Five stereo cameras look out of a vehicle's sensor head, and each needs a mount on a common aluminium carrier plate. One design should serve all five, 2,000 a year.

Datum: the carrier's top face, directly above the rim line of the head's cover; y runs inward, z up, in mm. The carrier begins at y = 36 and has two M5 threads at y = 84, 25 to each side of the middle. The centre of the camera's back belongs at y = 60, z = 109, and the camera looks outward and 12° upward.

The camera weighs 180 g. It has two M4 threads, 60 apart, and a 14 mm plug in the middle of its back. On some stations it is rolled 45° to the left, on others 45° to the right. The cover's roof is at z = 187. Allow for shocks of 3 g.

One bent strip does it: a foot on the carrier and an upright that leans inward by 12°, which sets the camera's upward look. It is laser-cut from 3 mm 5052-H32, an alloy that takes the 4 mm inside bend without cracking, and powder-coated.

To serve both rolls, the upright has four 4.5 mm holes on a 60 mm circle. Each camera uses the opposite pair that suits it, so there is no left or right version. An 18 mm hole in the middle lets the plug through.

The strip is 80 mm wide. The foot reaches back to y = 96, past its two 5.5 mm screw holes. The upright ends at about z = 143, well under the roof.

A 3 g shock puts 5.3 N on the camera, which bends the upright with 5.3 × 109 / 120 = 5 MPa. Strength is ample; how steady the picture stays on rough floors has to be tested.

The part in build123d (millimetres):

```python
"""Camera mount; z counts from the carrier's underside, 10 below the brief's datum."""

import math
from build123d import *

ADD = Mode.ADD
CUT = Mode.SUBTRACT
LEFT = (1, 0, 0)


def sin(a):
    return math.sin(math.radians(a))


def cos(a):
    return math.cos(math.radians(a))


def tan(a):
    return math.tan(math.radians(a))


def level(z):
    """Sketch in x, y; it faces up."""
    return Plane.XY.offset(z)


def side(x):
    """Sketch in y, z; it faces +x."""
    return Plane.YZ.offset(x)


def tilted(y, z, angle):
    """A plane through (0, y, z) that rises toward +y."""
    return Plane((0, y, z), x_dir=LEFT, z_dir=(0, -sin(angle), cos(angle)))


def point(frame, *local):
    """Where a point of a plane or frame lies."""
    return tuple(((frame.location if isinstance(frame, Plane) else frame) * Pos(*local)).position)


def pair(pitch, x=0, y=0):
    return [(x + pitch / 2, y), (x - pitch / 2, y)]


def polar(r, angles, x=0, y=0):
    return [(x + r * cos(a), y + r * sin(a)) for a in angles]


def bolt_circle(d, count, start=0, x=0, y=0):
    return polar(d / 2, [start + 360 * k / count for k in range(count)], x, y)


CLEAR = {3: 3.4, 4: 4.5, 5: 5.5, 6: 6.6, 8: 9, 10: 11, 12: 13.5, 16: 17.5}
SHELL_DRAFT = 3.5
HEAD_BAND = 55
HEAD_LEAN = 12
CAMERA_H = 128
CAMERA_ROLL = 45
CAMERA_SETBACK = 42


def head_face(h):
    """The leaning face of the head at a height, measured from its rim."""
    return tilted(HEAD_BAND * tan(SHELL_DRAFT) + (h - HEAD_BAND) * tan(HEAD_LEAN), h, 90 - HEAD_LEAN)


CAMERA_SEAT = head_face(CAMERA_H).offset(-CAMERA_SETBACK)
CAMERA_PITCH = 60
CARRIER_T = 10
MOUNT_T, MOUNT_W, MOUNT_HEEL, MOUNT_SCREWS = 3, 80, 96, pair(50, 0, 84)


def outline(plane, corners):
    """A polygon; a third number rounds that corner."""
    if sum(a[0] * b[1] - b[0] * a[1] for a, b in zip(corners, corners[1:] + corners[:1])) < 0:
        corners = corners[::-1]
    with BuildSketch(plane) as sketch:
        Polygon(*[p[:2] for p in corners], align=None)
        for x, y, *radius in corners:
            if any(radius):
                fillet(sketch.vertices().sort_by_distance((x, y, 0))[0], radius[0])
    return sketch.sketch


def discs(plane, spots, d):
    with BuildSketch(plane) as sketch:
        with Locations(*spots):
            Circle(d / 2)
    return sketch.sketch


def slab(plane, corners, height, mode=ADD, taper=0):
    extrude(outline(plane, corners), height, taper=taper, mode=mode)


def rods(plane, spots, d, height, mode=ADD):
    extrude(discs(plane, spots, d), height, mode=mode)


def holes(plane, spots, d, depth):
    """Holes that go in from the plane, against its normal."""
    rods(plane, spots, d, -depth, CUT)


def beside(before, here, after, gap):
    """The corner that lies a gap to the left of a corner of a path, and whether the path turns left there."""
    u, v = ((Vector(*q[:2]) - Vector(*p[:2])).normalized() for p, q in ((before, here), (here, after)))
    mitre = (u + v) * (gap / (1 + u.dot(v)))
    return (here[0] - mitre.Y, here[1] + mitre.X), u.cross(v).Z > 0


def strip(path, t, r):
    """The section of a bent sheet: the metal lies left of the path, with inside radius r."""
    ends = [tuple(2 * a - b for a, b in zip(path[i], path[j])) for i, j in ((0, 1), (-1, -2))]
    long = [ends[0], *path, ends[1]]
    near, far = [], []
    for k, here in enumerate(path):
        other, left = beside(*long[k:k + 3], t)
        radii = (0, 0) if k in (0, len(path) - 1) else (r + t, r) if left else (r, r + t)
        near.append((*here, radii[0]))
        far.append((*other, radii[1]))
    return near + far[::-1]


top = point(CAMERA_SEAT, 0, 34)[1:]
knee = (top[0] - (top[1] - CARRIER_T) * tan(HEAD_LEAN), CARRIER_T)
with BuildPart() as part:
    slab(side(-MOUNT_W / 2), strip([top, knee, (MOUNT_HEEL, CARRIER_T)], MOUNT_T, 4), MOUNT_W)
    holes(level(CARRIER_T + MOUNT_T), MOUNT_SCREWS, CLEAR[5], MOUNT_T)
    holes(CAMERA_SEAT, bolt_circle(CAMERA_PITCH, 4, CAMERA_ROLL), CLEAR[4], MOUNT_T)
    holes(CAMERA_SEAT, [(0, 0)], 18, MOUNT_T)

result = part.part
```
